Design the hold-down for a delivery robot's battery; each robot has two, so 200 a year.

The pack is 170 mm wide and lies on foam on a steel floor plate. With the foam pressed as it should be, the pack's top is 85.3 mm above the plate. Measured from the pack's centreline, the plate has 5.5 mm holes at 98 mm on both sides, and large openings begin at 108 mm. Allow about 2 mm beside the pack for scatter.

Foam pressure and knocks at lift sills together push up with at most 100 N on each hold-down. Once the robot is built, the fixings can be reached only from under the plate, and a mechanic must be able to release them there without holding anything on top. The air is indoor air, sometimes damp.

A strip bent over the pack does the job with one part and no tool beyond the press brake. It is S235, 25 wide and 1.9 mm thick, laser cut with its holes, bent and zinc plated against damp.

The top spans about 174 mm. With 100 N spread along it, the bending moment is 100 × 174 / 8 = 2175 N mm. The section's 15 mm³ turns that into 145 N/mm², below the steel's 235.

The legs stand 2 mm off the pack on each side. The underside of the top lies at 85.3 mm, so the foam is pressed correctly once the feet touch the plate. The feet end at 106 mm, short of the plate's openings.

Each foot has a 6.4 mm hole at 98 mm for an M5 clinch nut. The thread then stays with the strap, and the screw comes from below. The 2 mm inside bend radius leaves flat metal for the nut's rim.

The part in FreeCAD (millimetres):

```python
"""Battery strap."""

import FreeCAD as App
import Part
from FreeCAD import Vector

SHEET = 3.04
CHASSIS_Z = 96
BATTERY = (170, 365, 82)
MAT_T = 5
MAT_SQUEEZE = 1.7
BATTERY_PLAY = 2
STRAP_W = 25
STRAP_T = 1.9
STRAP_R = 2
STRAP_HOLE = 98
STRAP_END = 106
CLINCH_D = 6.4
FLOOR_Z = CHASSIS_Z + SHEET
BATTERY_TOP = FLOOR_Z + MAT_T - MAT_SQUEEZE + BATTERY[2]


def bent_strip(points, t, r, width):
    """A strip bent square in the xz plane; the points follow the middle of its thickness."""
    middle = [Vector(x, -width / 2, z) for x, z in points]
    radius = r + t / 2
    edges = []
    # Along one side of the middle line, across the end, then back along the other side
    for path in (middle, middle[::-1]):
        runs = [(b - a).normalize() for a, b in zip(path, path[1:])]
        sides = [Vector(-u.z, 0, u.x) * (t / 2) for u in runs]
        at = path[0] + sides[0]
        for i in range(1, len(runs)):
            u, v = runs[i - 1], runs[i]
            centre = path[i] + (v - u) * radius
            a = path[i] - u * radius + sides[i - 1]
            b = path[i] + v * radius + sides[i]
            halfway = centre + (u - v).normalize() * (a - centre).Length
            edges.append(Part.makeLine(at, a))
            edges.append(Part.Arc(a, halfway, b).toShape())
            at = b
        end = path[-1] + sides[-1]
        edges.append(Part.makeLine(at, end))
        edges.append(Part.makeLine(end, path[-1] - sides[-1]))
    profile = Part.Face(Part.Wire(edges))
    return profile.extrude(Vector(0, width, 0))


STRAP_SIDE, STRAP_TOP = BATTERY[0] / 2 + BATTERY_PLAY + STRAP_T / 2, BATTERY_TOP - FLOOR_Z + STRAP_T / 2
STRAP = [(-STRAP_END, STRAP_T / 2), (-STRAP_SIDE, STRAP_T / 2), (-STRAP_SIDE, STRAP_TOP), (STRAP_SIDE, STRAP_TOP), (STRAP_SIDE, STRAP_T / 2), (STRAP_END, STRAP_T / 2)]

strap = bent_strip(STRAP, STRAP_T, STRAP_R, STRAP_W)
for x in (-STRAP_HOLE, STRAP_HOLE):
    strap = strap.cut(Part.makeCylinder(CLINCH_D / 2, 4 * STRAP_T, Vector(x, 0, -2 * STRAP_T)))

result = strap
Part.show(result)
```
